Between a gripper's two fingers, the body ends in a flat nose. Work is pushed home against it, with up to 300 N, and this part takes the wear. Bars lie along Y and should settle on the middle.

Take the nose face as Z = 0, centred on the gripper's axis. Its flat is 27 mm in X, the way the jaws open, and 24 mm in Y; beyond that the X ends fall away in a 10 mm radius. It has four M3 threads at X ±11, Y ±4.5. In the centre is a 5 mm hole, through which a key frees the jaws when power is off, so the part must come off from above and cover the hole otherwise.

When the jaws shut, the finger links pass 5 mm above the nose. Coolant and swarf are usual. 600 a year.

Five millimetres of room, less some clearance, sets the height: the plate is 2.8 mm thick and leaves 2.2 mm under the links. Countersunk M3 screws lie flush, so nothing catches the work.

A shallow groove runs along Y, 12 mm wide at the top, with a 6 mm radius at its floor. A bar pushed home rolls to the middle. The floor keeps 1.1 mm of metal, and the nose supports it except over the 5 mm key hole and the last 2.5 mm at each X end.

The plate is 32 × 20 mm, with its X ends bevelled by 1.2 mm. It is milled from 6061-T6 and anodised. Groove, bevels and countersinks are cut from above, then the back is faced to thickness.

CAD program (CadQuery, mm):

```python
"""Palm plate."""

import cadquery as cq

PALM_L, PALM_W, PALM_T, PALM_BEVEL = 32, 20, 2.8, 1.2
GROOVE_W, GROOVE_H, GROOVE_R = 12, 2, 6
PALM_SCREW = (11, 4.5)
SCREWS = {2: (0.4, 2.2, 3.8, 1.5), 3: (0.5, 3.4, 5.5, 2.5), 4: (0.7, 4.5, 7, 3), 6: (1, 6.6, 10, 5)}
SUNK_HEAD = 2.24  # ISO 10642, in diameters


def both_sides(half):
    """The corners of a right half, followed by those of the left."""
    return [*half, *[(-x, y) for x, y in reversed(half) if x]]


palm_section = both_sides([(PALM_L / 2, 0), (PALM_L / 2, PALM_T - PALM_BEVEL), (PALM_L / 2 - PALM_BEVEL, PALM_T),
                           (GROOVE_W / 2, PALM_T), (0, PALM_T - GROOVE_H)])

palm = (
    cq.Workplane("XZ")
    .polyline(palm_section).close()
    .extrude(PALM_W / 2, both=True)
    .edges(cq.selectors.NearestToPointSelector((0, 0, PALM_T - GROOVE_H)))
    .fillet(GROOVE_R)
    .copyWorkplane(cq.Workplane("XY", origin=(0, 0, PALM_T)))
    .rarray(2 * PALM_SCREW[0], 2 * PALM_SCREW[1], 2, 2)
    .cskHole(SCREWS[3][1], SUNK_HEAD * 3, 90)
)

result = palm
```
